A plasma reactor's powered showerhead (13.56 MHz, 2 kW) hangs through its earthed aluminium lid, and this ring must insulate the two, carry the head and seal the vacuum. Measured from the lid's top face, the lid is 50 mm thick with a bore of 390 mm, over a chamber bore of 412 mm; the aluminium head is 369 mm across down to −114 mm, and its 420 mm flange rests on the ring inside a clamp of 421 mm bore, with O-rings of 400 mm bore and 4 mm cord in grooves in the lid's top and the flange's underside. Air pressure pushes the head down with 0.101 × π/4 × 400² = 12.7 kN, the head may reach 120 °C, and fluorine plasma cleans the chamber; 480 rings are needed a year.

One piece has to insulate, seal and stand fluorine. Alumina does all three, where quartz would be etched. The ring is pressed and fired, then ground all over, because firing alone gives neither the sealing faces nor the fits.

- **Flange:** 420 across and 10 thick. Its two flat faces take the O-rings, so both grooves can be cut in aluminium. Beside the grooves and the chamfer of the lid's bore, about 11,500 mm² carries the 12.7 kN, only 1.1 MPa and mostly compression, which suits a ceramic.
- **Sleeve:** it reaches down to −110, past the lid and into the chamber, so that alumina stands between the head's side and the earthed metal almost to the head's face. Its wall is 9.25.
- **Fits:** outside, 389.5 centres it in the lid's 390 bore. Inside, 371 leaves the head 2. Warmed from 20 to 120 °C, the head grows by 369 × 23 × 10⁻⁶ × 100 = 0.85, so it can't burst the ring.
- **Corner:** sleeve and flange meet under the flange in a radius of 0.5, since no grinding wheel can leave a sharp corner, and a ceramic cracks there first. The lid's edge is only 0.25 from the sleeve, so if it stayed sharp, the flange would ride on the radius instead of lying flat. The lid's designer is therefore asked for a chamfer of 1 at the top of the bore, which clears the radius even where the sleeve touches the bore.

CAD program (build123d, mm):

```python
"""Insulating ring."""

import math
from build123d import *

def sin(angle):
    return math.sin(math.radians(angle))


def cos(angle):
    return math.cos(math.radians(angle))


BODY_TOP = 1400
LID_T = 50
LID_TOP = BODY_TOP + LID_T
LID_BORE = 390
SHOWER_Z = 1336 - LID_TOP
SHOWER_D = 369
RING_D = 420
RING_T = 10
# Under the flange is a radius that a grinding wheel can leave; a chamfer of 1 on the lid's bore clears it
RING_BORE, RING_OUTSIDE = SHOWER_D + 2, [((LID_BORE - 0.5) / 2, SHOWER_Z + 4), ((LID_BORE - 0.5) / 2, 0, 0.5), (RING_D / 2, 0), (RING_D / 2, RING_T)]


def outline(points):
    """A face from corners (u, v), or (u, v, radius) where the corner is round."""
    corners, runs = [Vector(*p[:2]) for p in points], []
    for k, point in enumerate(points):
        here = corners[k]
        back, ahead = (corners[k - 1] - here).normalized(), (corners[(k + 1) % len(points)] - here).normalized()
        radius, half = point[2] if len(point) > 2 else 0, back.get_angle(ahead) / 2
        reach = radius * cos(half) / sin(half)
        runs.append([here + back * reach, here + (back + ahead).normalized() * (radius / sin(half) - radius), here + ahead * reach] if radius else [here])
    edges = []
    for before, run in zip(runs[-1:] + runs, runs):
        if (run[0] - before[-1]).length > 1e-6:
            edges.append(Edge.make_line(before[-1], run[0]))
        if len(run) > 1:
            edges.append(Edge.make_three_point_arc(*run))
    return Face(Wire(edges))


def turned(points, mode=Mode.ADD):
    """An outline of (radius, z), revolved about z."""
    with BuildSketch(Plane.XZ, mode=Mode.PRIVATE) as sketch:
        add(outline(points))
    revolve(sketch.sketch, Axis.Z, mode=mode)


with BuildPart() as ring:
    turned([*RING_OUTSIDE, (RING_BORE / 2, RING_T), (RING_BORE / 2, RING_OUTSIDE[0][1])])

result = ring.part
```
